- A pocket hangs on a robot's back by two keyholes and comes off when lifted 11 mm. This small part stops it from lifting by accident, and comes off with one screw for washing.
- Datum: the screw's axis where it leaves the pocket's tongue.
- Tongue: 26 mm wide, 3 mm thick, with a 4 mm hole. Its outer face leans 4.5 degrees from upright, forward at the top.
- Screw: 2.9 mm tapping, 13 mm long, level, into a boss behind the tongue.
- Room: 6 mm above the axis, where the pocket's edge begins.
- Load: about 20 N, up or outward.
- In view, and wiped with disinfectant. 2,000 a year.

The screw is level but the tongue leans by 4.5 degrees. A flat washer would touch at one edge and bend the screw. So the catch is a wedge: its inner face follows the tongue and its outer face is square to the screw.

It is 28 mm wide, to cover the 26 mm tongue, and 9 mm high, which leaves 1.5 mm below the pocket's edge. It is 2.5 mm thick at the screw, about 2.1 mm at one edge and 2.9 mm at the other. With the 3 mm tongue, that leaves 7.5 mm of the 13 mm screw for the boss. The hole is 3.2 mm. A load of 20 N is slight for screw and plastic alike.

Moulded ABS gives the slant at no extra work on each piece, along with 2 mm corner radii and a smooth face to wipe. The sides taper by 1 degree so that it leaves the mould.

The part in build123d (millimetres):

```python
"""Pocket catch. A wedge that holds the pocket's tongue down, with its outer face square to the screw."""

import math
from build123d import *

FACET_LEAN = 4.5
CATCH_SIZE = (28, 9)
CATCH_T = 2.5


def tan(degrees):
    return math.tan(math.radians(degrees))


def across(y):
    """A sketch plane at y, with x to the right and z up. Its normal points aft."""
    return Plane.XZ.offset(-y)


with BuildPart() as catch:
    with BuildSketch(across(1)):
        RectangleRounded(*CATCH_SIZE, 2)
        Circle(3.2 / 2, mode=Mode.SUBTRACT)
    extrude(amount=CATCH_T + 1, taper=1)
    split(bisect_by=Plane((0, 0, 0), z_dir=(0, -1, tan(FACET_LEAN))))

result = catch.part
```
